- Function: the fixed end stop for a robot's base joint, which works over ±170°, and the fixed half of its zero mark.
- Datum: the floor of a slot in an iron lug, 206 mm from the joint's axis; x toward the axis, z up.
- Slot: 24.1 wide and 14 deep, open outward at the lug's face, x = -2, which is left as cast. Two M5 threads, 10 deep, at x = 5, 6 either side of the middle.
- Turning lug: 28 wide, reaching x = -6, from z = 20 to 36. The deck behind it has a radius of 191.
- Two buffers, 12 across and 4 high with 4 mm M4 studs, meet the lug at z = 25.
- A turning plate with a notch 3 wide passes at z = 40.5, x = -3 to -5.
- Load: 1000 N·m at the joint, when jogged into the stop. Full-speed crashes are excluded.
- Oil mist; 400 a year.

1000 N·m at 210 mm is 4.8 kN sideways. Two M5 screws at 8 kN each hold only 2 × 8 × 0.12 = 1.9 kN by friction, so the slot's walls must take the blow. The block is 24 mm wide, to fit the slot with 0.1 mm of play, and stands 14 deep in it. At the slot's rim the load bends a section 22 by 24, less its two screw holes, with about 27 MPa.

With a buffer on each side the lug stops at about 171.6°, just past the working range. The block's inner face stays 4 mm from the deck.

It stands 37 mm above the slot's floor, 3.5 under the notched plate, with a tick 3 mm wide in its top. The screw heads are sunk 6 mm. A nose hooks 4 mm down over the lug's outer face. It clears that face by 2.5 mm, and the screw holes give 0.25 more, as a sand-cast face can lie 1 mm or more out; with a gap of only 0.5 mm the block would sit so far out on such a lug that its screws miss their threads. The nose's inner side lies at x = -4.5, which leaves the nose 6.5 mm thick.

C45 is milled from bar and zinc plated against the mist.

The model, in CadQuery:

```python
"""Stop block. z = 0 is the lower end of its nose, 4 below the slot's floor; x and y are the brief's."""

import math
import cadquery as cq

PITCH = {3: 0.5, 4: 0.7, 5: 0.8, 6: 1, 8: 1.25, 10: 1.5, 12: 1.75, 14: 2}
CLEARANCE = {3: 3.4, 4: 4.5, 5: 5.5, 6: 6.6, 8: 9, 10: 11, 12: 13.5, 14: 15.5}
LUG_OUT = 208
STOP_X = -206
STOP_SIZE = (22, 24, 41)
STOP_NOSE, STOP_SLOT = 4, 14  # the block hooks over the lug, and stands in a slot whose walls take the blow
STOP_GAP = 2.5  # from the nose to the lug's outer face, which is left as cast
TICK = 3


def tapped(on, size, deep):
    """The room of a blind tapped hole that runs along -y of the workplane, from its origin."""
    r, core = size / 2, (size - PITCH[size]) / 2
    depth = deep + 3 * PITCH[size]
    tip = depth + core * math.tan(math.radians(20))
    return (
        on.polyline([(0, -tip), (core, -depth), (core, -deep), (r, -deep), (r, 0), (0, 0)])
        .close()
        .revolve(360, (0, 0, 0), (0, 1, 0))
    )


STOP_SCREWS = [(STOP_X + 5, way * 6) for way in (1, -1)]
STOP_SPOTS = [(x - STOP_X, y) for x, y in STOP_SCREWS]
size = STOP_SIZE

rebate = cq.Workplane("XY", origin=(-LUG_OUT - STOP_X - STOP_GAP, 0, 0)).box(
    24, size[1] + 20, STOP_NOSE, centered=(False, True, False)
)
buffer = tapped(cq.Workplane("XY", origin=(-4, size[1] / 2, STOP_NOSE + STOP_SLOT + 11)), 4, 4.5)

result = (
    cq.Workplane("XY")
    .box(*size, centered=(True, True, False))
    .edges("|Z")
    .fillet(1)
    .cut(rebate)
    # screw seats and screw holes
    .copyWorkplane(cq.Workplane("XY", origin=(0, 0, size[2])))
    .pushPoints(STOP_SPOTS)
    .cboreHole(CLEARANCE[5], 9, 6)
    # tick
    .copyWorkplane(cq.Workplane("XY", origin=(3 - size[0] / 2, 0, size[2])))
    .slot2D(8 + TICK, TICK)
    .cutBlind(-1)
    # buffers
    .cut(buffer)
    .cut(buffer.mirror("XZ"))
)
```
